At the end of a sauce pump's arm, a removable piece turns the flow downwards, and comes off by hand so that a straight brush can enter the arm. From the joint face, on the spout's axis, the arm offers a socket 9.8 mm wide and 11 mm deep, whose last 0.5 mm narrows to 9.2 mm, with a slot through its lower wall from 2.9 to 5.5 mm deep that admits a lug 60° to one side and stops it when it points straight down. The arm's end is 18 mm wide and reaches 6.2 mm above the axis and 7.8 mm below; the outlet must lie 14 mm out from the joint. Smooth sauce at up to 70 °C and 2 bar passes through, and 50,000 pieces are needed each year.

Pressure pushes the piece off with 0.2 MPa × 75 mm² = 15 N, so friction alone shouldn't hold it. A lug 2.4 mm square in section, reaching 6 mm from the axis, turns into the slot and carries that at 2.6 MPa in shear.

The plug is 9.6 mm across and slack in the socket, so it turns easily. Only the rim of its thin lip, 0.7 mm thick, is tight, by 0.25 mm on the diameter in the narrow seat.

It is a polypropylene moulding. The nose continues the arm's 18 mm width with a rounded end, and is hollow underneath so that the walls stay near 1.5 mm. A slide forms the plug and its 7.2 mm passage; the core forms the outlet and the back of the lug.

The outlet's bore is 5.6 mm at its narrowest. Its spout, 8.4 mm outside, ends 4 mm below the arm, so drops fall from it and don't creep along the underside.

The model, in CadQuery:

```python
"""Nozzle. The origin is at the joint face, level with the arm's top and SPOUT_DROP above the spout's axis; the plug points to +X."""

from math import radians, tan
import cadquery as cq


def slope(length, angle):
    return length * tan(radians(angle))


DRAFT = 1
CORE_DRAFT = 0.6
LEAST_DRAFT = 0.5
PLUG_PLAY = 0.2
TIP_L = 5
TIP_WALL = 0.7
PAD_H = 17.5
ARM_H = 14
SEAM_X = 83
NOSE_W = 18
NOSE_R = 6
REACH, OUTLET_D, OUTLET_H = 97, 8.4, 4
NIB_L = 3
NIB_RAMP = 2.5
NIB_W = 1
NIB_H = 1
NOZZLE_NIB_X = 3
HEAD_WALL = 1.5
SPOUT_DROP = 6.2
OUTLET_BORE = 5.6
PLUG_D = 9.8
PLUG_L = 11
PLUG_BORE = 7.2
CATCH_X = 3
CATCH_L = 2.4
CATCH_W = 2.4
CATCH_R = 6


def plug_side(diameter, length, z=0):
    """Outline of a plug for a socket of that diameter, from its shoulder at z to the rim of its lip."""
    radius = (diameter - PLUG_PLAY) / 2
    return (radius, z), (radius - slope(length, LEAST_DRAFT), z + length)


def turned(*points):
    """The solid that an outline of (radius, height) sweeps about Z."""
    return cq.Workplane("XZ").polyline(points).close().revolve(360, (0, 0), (0, 1))


def along_spout(body):
    """Lay a turned body along the axis of the spout."""
    return body.rotate((0, 0, 0), (0, 1, 0), 90).translate((0, 0, -SPOUT_DROP))


def fin(thickness, *points):
    """A flat rib with an outline of (x, z)."""
    return cq.Workplane("XZ").polyline(points).close().extrude(thickness / 2, both=True)


def nose(inset):
    """The round end of the arm, from the seam on; with an inset the room in it."""
    width = NOSE_W - 2 * inset
    beyond_seam = cq.Workplane("YZ").rect(4 * PAD_H, 4 * PAD_H).extrude(REACH)
    return (
        cq.Workplane("XY", origin=(0, 0, -PAD_H))
        .slot2D(2 * (REACH - SEAM_X) + width, width)
        .extrude(PAD_H - inset, taper=DRAFT)
        .faces(">Z").edges().fillet(NOSE_R - inset)
        .cut(beyond_seam)
    )


def keel(*stations):
    """The spout's tube, which hangs from the top wall, through stations of (x, width)"""
    sections = []
    for x, width in stations:
        side = width / 2 + slope(SPOUT_DROP, DRAFT)
        sections.append(
            cq.Workplane("YZ", origin=(x, 0, 0))
            .moveTo(-width / 2, -SPOUT_DROP)
            .threePointArc((0, -SPOUT_DROP - width / 2), (width / 2, -SPOUT_DROP))
            .lineTo(side, 0)
            .lineTo(-side, 0)
            .close()
            .val()
        )
    return cq.Workplane(obj=cq.Solid.makeLoft(sections, True))


def nibs(x, width):
    """Two small wedges under the edges of the arm, square at the back."""
    nib = fin(NIB_W, (0, 0), (-NIB_L - NIB_RAMP, 0), (-NIB_L, -NIB_H), (0, -NIB_H))
    return [nib.translate((-x, side * (width / 2 - NIB_W), -ARM_H)) for side in (-1, 1)]


def nozzle_passage():
    """From the outlet through the plug, where it widens to leave a thin lip."""
    start, knee, tip = SEAM_X - REACH, PLUG_L - TIP_L, plug_side(PLUG_D, PLUG_L)[-1][0]
    return along_spout(turned(
        (0, start), (PLUG_BORE / 2 - slope(knee - start, CORE_DRAFT), start), (PLUG_BORE / 2, knee),
        (tip - TIP_WALL, PLUG_L), (0, PLUG_L)))


def outlet_bore():
    height = ARM_H + OUTLET_H - HEAD_WALL
    bore = cq.Solid.makeCone(OUTLET_BORE / 2 + slope(height, CORE_DRAFT), OUTLET_BORE / 2, height)
    return (
        cq.Workplane(obj=bore)
        .rotate((0, 0, 0), (0, 0, 1), 180)
        .translate((SEAM_X - REACH, 0, -HEAD_WALL - height))
    )


def outlet(height):
    """The outlet's outside, from its rim up."""
    cone = cq.Solid.makeCone(OUTLET_D / 2, OUTLET_D / 2 + slope(height, DRAFT), height)
    return cq.Workplane(obj=cone).translate((x, 0, end))


x, end = SEAM_X - REACH, -ARM_H - OUTLET_H
room = (
    nose(HEAD_WALL)
    .cut(keel((0, PLUG_BORE + 2 * HEAD_WALL), (x, OUTLET_D)))
    .cut(outlet(-end))
)
below_arm = cq.Workplane("XY", origin=(0, 0, -ARM_H)).rect(2 * REACH, 2 * REACH).extrude(-PAD_H)
nozzle = nose(0).cut(room).cut(below_arm)

# outlet, and the plug that goes into the arm
plug = along_spout(turned((0, 0), *plug_side(PLUG_D, PLUG_L), (0, PLUG_L)))
catch = (
    cq.Workplane("XY")
    .box(CATCH_L, CATCH_W, CATCH_R, centered=(True, True, False))
    .translate((CATCH_X + CATCH_L / 2, 0, -SPOUT_DROP - CATCH_R))
)
nozzle = (
    nozzle.union(outlet(OUTLET_H))
    .union(plug)
    .union(catch)
    .cut(nozzle_passage())
    .cut(outlet_bore())
)
for nib in nibs(NOZZLE_NIB_X, NOSE_W):
    nozzle = nozzle.union(nib)

result = nozzle
```
